Two vibrating mesh discs spray water from the side of a window cleaning robot. This part feeds water to the backs of both and clamps them against a panel. Datum: the panel's back, midway between the discs; z points outward.

- Discs: 16 mm across, centres at x = ±16.5 mm. Only the outer 1.2 mm may be clamped; the rest must vibrate freely.
- Each disc's rim lies between two soft silicone sheets, which should be squeezed from 3 to 2.5 mm in all.
- The panel has four bosses, 4.8 mm across, at (±27.5, 0) and (0, ±6), for 2.2 mm screws. They end at z = -4.9 mm.
- Water at 10 kPa flows in at one disc and out at the other, through hoses of 2.5 mm bore. These arrive from behind at (16.5, 3) and (-16.5, -3).
- No leaks, in any position of the robot.

The sheets are soft, so sealing depends on a narrow line of pressure that no screw can overdo. A 2.2 mm plate, 64 x 20 mm with round ends, rests on the four bosses. From it a rim 1.2 mm wide stands 2.4 mm forward, to z = -2.5 mm. That squeezes the sheets by 0.5 mm, however hard the screws are driven.

The rim rings two wells of 13.6 mm, so it presses only on the part of each disc that may be clamped. Between the wells runs a channel for the water. It breaks the rim beside each disc, so it is only 1.2 mm wide: the silicone bridges that gap and stays pressed on the disc.

A ridge round the plate's back, 2.4 mm high, keeps it from bowing between the screws. Two tapered spigots, 3.5 mm thick, stretch the 2.5 mm hoses by 1 mm.

ABS suits cool water, and everything points forward or back, so a simple two-part mould forms it.

The model, in CadQuery:

```python
"""Nozzle chamber. Its narrow rim squeezes the gaskets by 0.5 with 65 N; three screws stand round each disc.
The brief's datum is at (0, 31, 0) here: y counts from 31 below the discs' centres."""

import math
import cadquery as cq

WALL = 2.2
DRAFT = 0.6
BIG, SMALL = 2.9, 2.2  # thread-forming screws
CLEAR = {BIG: 3.2, SMALL: 2.5}
SIDES = (1, -1)
JET_Y = 16.5
JET_Z = 31
DISC_D = 16
DISC_FREE_D = 13.6
WET_GASKET_SET = 1.25
CHAMBER_L, CHAMBER_W, CHAMBER_DEEP, CHANNEL_W, CHAMBER_SCREW_Y, CHAMBER_SCREW_RISE = 64, 20, 2.4, 1.2, 27.5, 6
SPIGOT_D = 3.5
SPIGOT_BORE = 1.5
SPIGOT_L = 5
SPIGOT_RISE = 3


def spigot(root, tip):
    """A hose spigot with a tapered nose."""
    way, r = math.copysign(1, tip - root), SPIGOT_D / 2
    return (
        cq.Workplane("XZ")
        .polyline([(0, root), (r + 0.05, root), (r, tip - way * 0.8), (r - 0.2, tip), (0, tip)])
        .close()
        .revolve(360, (0, 0, 0), (0, 1, 0))
    )


def spigot_bore(through, tip):
    """The bore runs on to 'through', and is cored from there; it narrows on the way by the draft."""
    length = through - tip
    r = SPIGOT_BORE / 2
    return cq.Workplane(
        obj=cq.Solid.makeCone(r - length * math.tan(math.radians(DRAFT)), r, length, cq.Vector(0, 0, tip))
    )


JETS = [(s * JET_Y, JET_Z) for s in SIDES]
CHAMBER_SCREWS = [(s * CHAMBER_SCREW_Y, JET_Z) for s in SIDES] + [(0, JET_Z + s * CHAMBER_SCREW_RISE) for s in SIDES]
CHAMBER_PORTS = [(s * JET_Y, JET_Z + s * SPIGOT_RISE) for s in SIDES]
CHAMBER_RIM = -2 * WET_GASKET_SET
CHAMBER_FLOOR = CHAMBER_RIM - CHAMBER_DEEP
CHAMBER_BACK = CHAMBER_FLOOR - WALL
CHAMBER_TIP = CHAMBER_BACK - SPIGOT_L


def chamber_outline(grow=0.0):
    """The water's room: a well behind each disc, and the channel between them, so narrow that the gasket stays pressed on the discs where it crosses their rims."""
    plane = cq.Workplane("XY", origin=(0, 0, CHAMBER_FLOOR))
    wells = plane.pushPoints(JETS).circle(DISC_FREE_D / 2 + grow).extrude(CHAMBER_DEEP)
    channel = plane.center(0, JET_Z).rect(2 * JET_Y, CHANNEL_W + 2 * grow).extrude(CHAMBER_DEEP)
    return wells.union(channel)


def chamber_plate(height, inset=0.0):
    return (
        cq.Workplane("XY", origin=(0, JET_Z, CHAMBER_BACK))
        .slot2D(CHAMBER_L - 2 * inset, CHAMBER_W - 2 * inset)
        .extrude(height)
    )


chamber = (
    chamber_plate(WALL)
    .union(chamber_plate(-2.4).cut(chamber_plate(-2.4, 1.4)))
    .union(chamber_outline((DISC_D - DISC_FREE_D) / 2).cut(chamber_outline()))
)

for x, y in CHAMBER_PORTS:
    chamber = chamber.union(spigot(CHAMBER_BACK, CHAMBER_TIP).translate((x, y, 0)))
    chamber = chamber.cut(spigot_bore(CHAMBER_FLOOR, CHAMBER_TIP).translate((x, y, 0)))

screw_holes = (
    cq.Workplane("XY", origin=(0, 0, CHAMBER_BACK))
    .pushPoints(CHAMBER_SCREWS)
    .circle(CLEAR[SMALL] / 2)
    .extrude(WALL)
)

result = chamber.cut(screw_holes)
```
